The drone's satellite antenna has a compass in it, which must sit at least 100 mm above the metal top plate, away from the motor currents. I need the post that carries it.

Datum is the plate's upper face. The plate is 2 mm thick with a 12.2 mm hole. The antenna weighs 35 g, is 16 mm high, and has an M12 x 1 socket in a 10 mm boss below its body; the thread goes 12 mm deep. Its heading has to be set and then locked. A 3 mm lead leaves the antenna through the socket and must reach the inside of the body without being exposed to spray. Thin M12 x 1 nuts of stainless steel 304, 6 mm high, are on hand. The whole thing, antenna included, may stand 220 mm above the plate. 300 a year.

A tube with M12 x 1 at both ends screws straight into the antenna and clamps to the plate with nuts, so no bracket is needed, and the lead runs down inside it.

It is cut from 12 mm aluminium tube and threaded on a lathe. Aluminium isn't magnetic, and the nuts' stainless steel 304 barely is, so they leave the compass alone; a plain steel jam nut, 10 mm under the antenna's body, would not. The 8 mm bore passes the 3 mm lead and leaves about 1.4 mm of wall under the thread, ample for 35 g.

The length is 130 mm. Of that, 8 mm stands below the plate for a nut and 2 mm for the plate itself, so the antenna's body sits 120 mm above the plate and its top at 136 mm.

Each end has 28 mm of thread. Below, two nuts and the plate take 14 mm; above, the boss and a jam nut take 16 mm. The jam nut locks the heading. Both ends are chamfered to start the thread.

CAD program (build123d, mm):

```python
"""Antenna mast. It hangs down from z = 0, its top end, which stands 120 mm above the plate's upper face."""

from build123d import *

LEAD_IN = 0.5
ROD_D = 12
ROD_BORE = 8
MAST_L = 130


def section_z(steps):
    """The half section of a piece turned about z, from (diameter, z) corners."""
    with BuildSketch(Plane.XZ) as half:
        Polygon(*[(d / 2, z) for d, z in steps], align=None)
    return half.sketch


length = MAST_L

with BuildPart() as tube:
    revolve(section_z([(ROD_BORE, 0), (ROD_D - 1, 0), (ROD_D, -LEAD_IN), (ROD_D, LEAD_IN - length), (ROD_D - 1, -length),
                       (ROD_BORE, -length)]), Axis.Z)

result = tube.part
```
